The gripper's frame has two long beams of 6061 aluminium box, 80 wide, 120 high, 6 mm wall. Their inner faces are 240 mm apart. On their outer faces stand short arms of the same section, centred 160 mm each side of the tool axis; they carry the long jaws. When the jaws squeeze a layer, each arm is bent upwards with 490 N m, and the arm opposite with as much. At present that would twist the beams. Prevent that. The tool plate lies on top of the beams and must be supported at the same level. Everything is welded. Two per gripper, 800 a year.

The shortest way for the moment is a member between the beams, exactly in line with the arms. If it has their section too, wall meets wall through the beams and nothing has to turn a corner. So I take 80 × 120 × 6 box in 6061-T6, sawn to 240 mm, with its top flush under the tool plate.

The section modulus is 70 cm³ with the rounded corners, so 490 N m stress it with 7.0 MPa. That is far below what welded aluminium bears; stiffness and a simple joint decide the size, not strength.

Once both ends are welded to the beams, the box is closed. One 6 mm hole in the middle of its underside lets the hot air out, which would otherwise blow through the last of the weld.

The part in build123d (millimetres):

```python
"""Cross member, drawn about its own middle: X along it, Z up. In the gripper that middle lies 160 mm from the tool axis."""

from collections import namedtuple
from build123d import *

PX = (1, 0, 0)
PY = (0, 1, 0)
PZ = (0, 0, 1)
NZ = (0, 0, -1)
Holes = namedtuple("Holes", "kind d depth out points sunk jig", defaults=(None, False))
PITCH = {3: 0.5, 4: 0.7, 5: 0.8, 6: 1, 8: 1.25, 10: 1.5, 12: 1.75, 16: 2, 20: 1.5, 24: 3}  # M20 is a fine thread
LEAD_IN = 0.5
REAM_STOCK = 0.15
BEAM = (80, 120, 6)
BEAM_AT = 160


def turned(profile):
    """A solid of revolution about Z through corners (diameter, z) or (diameter, z, fillet radius)."""
    with BuildPart() as piece:
        with BuildSketch(Plane.XZ) as half:
            with BuildLine():
                Polyline([(c[0] / 2, c[1]) for c in profile], close=True)
            make_face()
            for d, z, radius in (c for c in profile if len(c) > 2):
                fillet(half.vertices().sort_by_distance((d / 2, z, 0))[0], radius)
        revolve(axis=Axis.Z)
    return piece.part


def facing(at, out, x=None):
    """The place at a point, with Z along out."""
    return Plane(at, x_dir=x or (PY if abs(out[0]) > 0.9 else PZ if out[0] else PX), z_dir=out).location


def bore(steps, above=4):
    """The room of a stepped bore below z = 0, with a lead-in at each mouth that takes a part."""
    profile, top = [(0, above), (steps[0][0] + 2 * LEAD_IN * has_lead_in(*steps[0], 0), above)], 0
    for d, depth in steps:
        profile += [(d + 2 * LEAD_IN, -top), (d, -top - LEAD_IN)] if has_lead_in(d, depth, top) else [(d, -top)]
        profile.append((d, -depth))
        top = depth
    return turned(profile + [(0, -top)])


def has_lead_in(d, depth, top):
    return d >= 40 and depth - top > 3


def drilled(holes):
    """The room of one hole below z = 0. A blind one goes on for three pitches past its thread, or 2 mm past its dowel."""
    wide, sunk = holes.sunk or (holes.d, 0)
    profile = [(0, 4), (wide, 4), (wide, -sunk), (holes.d, -sunk)] if sunk else [(0, 0.5), (wide, 0.5)]
    if holes.kind in ("tap", "ream"):
        pilot, more = (holes.d - PITCH[holes.d], 3 * PITCH[holes.d]) if holes.kind == "tap" else (holes.d - REAM_STOCK, 2)
        step = [(holes.d, -holes.depth - more)] if holes.kind == "ream" else [(holes.d, -holes.depth), (pilot, -holes.depth)]
        return turned(profile + [*step, (pilot, -holes.depth - more), (0, -holes.depth - more - (0.3 if holes.jig else 0.182) * pilot)])
    return turned(profile + [(holes.d, -holes.depth - 0.5), (0, -holes.depth - 0.5)])


def machine(cuts):
    """Takes seats and holes out of the part that is being built."""
    for cut in cuts.values():
        if isinstance(cut, Holes):
            room = drilled(cut)
            add([facing(p, cut.out) * room for p in cut.points], mode=Mode.SUBTRACT, clean=False)
        elif cut.steps:
            add(facing(cut.at, cut.out) * bore(cut.steps), mode=Mode.SUBTRACT, clean=False)


CROSS_BOX = (*BEAM, 8, 2 * BEAM_AT - BEAM[0])  # carries the long jaws' moment from arm to arm, so that it doesn't twist the beams


def vent(box):
    return dict(vent=Holes("drill", 6, box[2], NZ, [(0, 0, -box[1] / 2)]))  # lets the air out in welding


box = CROSS_BOX
cuts = vent(CROSS_BOX)

wide, high, wall, corner, length = box
with BuildPart() as tube:
    with BuildSketch(Plane.YZ):
        RectangleRounded(wide, high, corner)
        RectangleRounded(wide - 2 * wall, high - 2 * wall, corner - wall, mode=Mode.SUBTRACT)
    extrude(amount=length / 2, both=True)
    machine(cuts)

result = tube.part
```
